A strain wave gear's thin steel cup is screwed to the output hub of a robot joint, and this piece lies between the screw heads and the cup's floor to spread their pull. The cup's floor has a flat boss 40 mm across with a 20 mm bore and eight holes for M6 cap screws on a 30 mm circle. The hub's 20 mm pilot, turned to g6, comes through that bore and stands 2.5 mm above the boss. The gear's turning input begins 16.5 mm above the boss, with an 18 mm nut in its middle that reaches down to 7.5 mm, and the 6 mm screw heads must clear both. The joint can give 144 N m, which friction under the boss has to carry. It runs in grease, but boss and hub are degreased where they meet, before they are screwed together; 200 are needed a year.

Friction at 15 mm radius needs 144 / (0.15 × 0.015 × 8) = 8 kN from each screw, and I tighten them to about 10.6 kN for some reserve. The 0.15 holds for degreased faces only: with grease under the boss it is nearer 0.1, and the screws would hold just 0.1 × 0.015 × 8 × 10,600 = 127 N m. Under a 10 mm head with a 6.6 mm hole that is 10,600 / 44 = 240 MPa. Aluminium 6061 would be close to yielding, so the disc is C45, turned, drilled and blackened.

It covers the boss exactly, 40 mm outside and 20 mm inside, and the hub's pilot centres it. The bore is turned to H7, so that it slides over the g6 pilot. The heads just fill that width. At 3 mm thick it ends 0.5 mm above the pilot, so the heads never touch the hub. Above the heads 7.5 mm stay free, and the nut turns between them with 1 mm to spare all round.

The part in CadQuery (millimetres):

```python
"""Standard clamp disc, at its place in the joint: the top of the cup's boss is at z = -77.7, and the screw heads lie toward +z."""

import cadquery as cq

CLEAR = 6.6
LEAD, EDGE = 0.5, 0.3  # a lead-in chamfer, a broken edge

boss, bore, thickness = 40, 20, 3
cup_screws_r, cup_screws_count = 15, 8
low = -77.7

disc = (
    cq.Workplane("XY", origin=(0, 0, low))
    .circle(boss / 2)
    .circle(bore / 2)
    .extrude(thickness)
)
disc = disc.faces("<Z").edges(cq.selectors.RadiusNthSelector(0)).chamfer(EDGE)
disc = disc.faces("<Z").edges(cq.selectors.RadiusNthSelector(-1)).chamfer(LEAD)
disc = disc.faces(">Z").edges(cq.selectors.RadiusNthSelector(-1)).chamfer(EDGE)

disc = (
    disc.faces(">Z")
    .workplane(origin=(0, 0, 0))
    .polarArray(cup_screws_r, 0, 360, cup_screws_count)
    .hole(CLEAR)
)

result = disc
```
